- Sets one lens at the right height over its LED and centres it. A lamp has 30, so 120,000 are needed a year.
- Datum: centre of the LED on the board's top face, z up.
- Board: 1 mm thick, with two 2.2 mm holes at x = ±9.5 mm. A soft thermal pad lies right under it and must not be pierced.
- LED: 5 mm square, 3 mm high.
- Lens: a rim 26.6 mm across, from z 13.5 to 15. Below the rim is a reflecting cone, 24 mm across at the top and 10 mm at z 1, which nothing may touch.
- A flat plate presses on the lens from above at z 15.
- The next lens stands 32 mm away, centre to centre; a spacer 6.5 mm across stands 19.5 mm away.
- Temperature: about 70 °C for hours.

The cone reflects only while air lies against it, so this cup touches the lens at its rim alone. A 1 mm ledge at z = 13.5 carries the rim, and a bore with 0.15 mm of room all round centres it. The top edge ends level with the rim at z = 15, under the plate.

Polycarbonate keeps its shape at 70 °C, and injection moulding suits 120,000 a year. The cup widens upwards from 22 to 29.4 mm, so it leaves the mould along its axis and stays 2.6 mm from the next one. Floor and rim walls are about 1.2 mm.

A 15 mm hole in the floor clears the LED and the lens's foot. Two 2 mm pegs locate the cup on the board. They are 0.9 mm long, just short of the board's thickness, so they can't press into the thermal pad.

CAD program (FreeCAD, mm):

```python
"""Lens holder."""

import FreeCAD as App
import Part
from FreeCAD import Vector

LED_BOARD_T = 1
STANDOFF_L = 15
LENS_RIM_R = 13.3
LENS_RIM_T = 1.5
HOLDER_TOP_R, HOLDER_FOOT_R, HOLDER_HOLE_R, HOLDER_WALL = 14.7, 11, 7.5, 1.2
PEG_R = 9.5
PEG_D = 2

seat_z, seat_r = STANDOFF_L - LENS_RIM_T, LENS_RIM_R + 0.15
profile = [
    Vector(r, 0, z)
    for r, z in [
        (HOLDER_HOLE_R, 0),
        (HOLDER_FOOT_R, 0),
        (HOLDER_TOP_R - 0.1, seat_z - HOLDER_WALL),
        (HOLDER_TOP_R, STANDOFF_L),
        (seat_r, STANDOFF_L),
        (seat_r, seat_z),
        (seat_r - 1, seat_z),
        (seat_r - 1, seat_z - HOLDER_WALL),
        (HOLDER_FOOT_R - HOLDER_WALL, HOLDER_WALL),
        (HOLDER_HOLE_R, HOLDER_WALL),
    ]
]
holder = Part.Face(Part.makePolygon(profile + profile[:1])).revolve(
    Vector(0, 0, 0), Vector(0, 0, 1), 360
)

peg_l = LED_BOARD_T - 0.1
pegs = [
    Part.makeCylinder(PEG_D / 2, peg_l, Vector(x, 0, -peg_l))
    for x in (PEG_R, -PEG_R)
]

result = holder.multiFuse(pegs).removeSplitter()
Part.show(result)
```
